- Joins a road wheel axle to the side of a tracked chassis's beam. One hanger stands on each side of the beam.
- Datum: the axle's centre.
- Beam: 50.8 mm wide and 69.85 mm high, its corners rounded to 8 mm, its underside 17.5 mm above the datum. It has 6.5 mm holes for jig pins at 20 mm either side and 42 mm up. At the first two axles from the front, the track tensioner's fork slides inside the beam, with 0.76 mm to spare a side.
- Axle: a 31 mm collar passes through the hanger. The 34.9 mm body between the two hangers is as long as the beam is wide.
- Room: the wheel's hub turns 7.6 mm out from the beam's side. The track's guide teeth pass 43 mm below the datum.
- Worst load, on a kerb in a turn: one hanger is pushed up with 9.4 kN while the other is pulled down with 5.7 kN. Each also takes 1.3 kN sideways at the axle.
- Mud and water.
- 2,800 a year.

The load runs up the beam's side, so a flat plate is enough. I cut it by laser from 4.76 mm S355 and weld it on. That leaves 2.8 mm to the turning hub.

The axle's hole is 31.3 mm, 0.3 over the collar. Beside it the plate is 50 mm wide, so the pull meets (50 − 31.3) × 4.76 = 89 mm² and gives 64 MPa. The sideways force bends the plate where it meets the flat of the beam's side, above the rounded corner and 25.5 mm above the axle. I widen it to 70 mm there: 1,300 × 25.5 / 264 = 126 MPa. Both are well below the yield of 355 MPa.

The plate reaches 55 mm above the axle and so overlaps the beam by 37.5 mm, for the welds and the two pin holes. The pins place the axle while it is welded, and plug welds then close the holes. At the first two axles these welds are backed with copper inside the beam, so that none stands in the fork's way. The lower end stops 25 mm below the axle, 18 mm clear of the guide teeth, with its corners rounded to 20 mm.

The part in CadQuery (millimetres):

```python
"""Axle hanger."""

import cadquery as cq

LIGHT_PLATE = 4.76
TREAD_R = 185
PATH_R = 148
AXLE_Z = TREAD_R
WHEEL_D = 140
AXLE_D = 34.925
COLLAR_D = 31
ROAD_Z = AXLE_Z - PATH_R + WHEEL_D / 2
HANGER_W, HANGER_H, HANGER_R, HANGER_HOLE = 70, 55, 25, COLLAR_D + 0.3  # two plates lead each axle's load into the beam's sides
JIG_HOLES, JIG_HOLE_D = [(-20, 42), (20, 42)], 6.5  # from the axle: pins through hangers and beam place it, and plug welds then close the holes
BEAM_LOW = ROAD_Z + AXLE_D / 2

half, beam = HANGER_W / 2, BEAM_LOW - ROAD_Z
result = (
    cq.Workplane("XY")
    .polyline([(-HANGER_R, -HANGER_R), (HANGER_R, -HANGER_R), (HANGER_R, 0), (half, beam), (half, HANGER_H), (-half, HANGER_H), (-half, beam), (-HANGER_R, 0)])
    .close()
    .extrude(LIGHT_PLATE)
    .edges("|Z").edges("<Y").fillet(HANGER_R - 5)
    .edges("|Z").edges(">Y").fillet(6)
    .faces(">Z").workplane(origin=(0, 0, 0))
    .hole(HANGER_HOLE)
    .pushPoints(JIG_HOLES)
    .hole(JIG_HOLE_D)
)
```
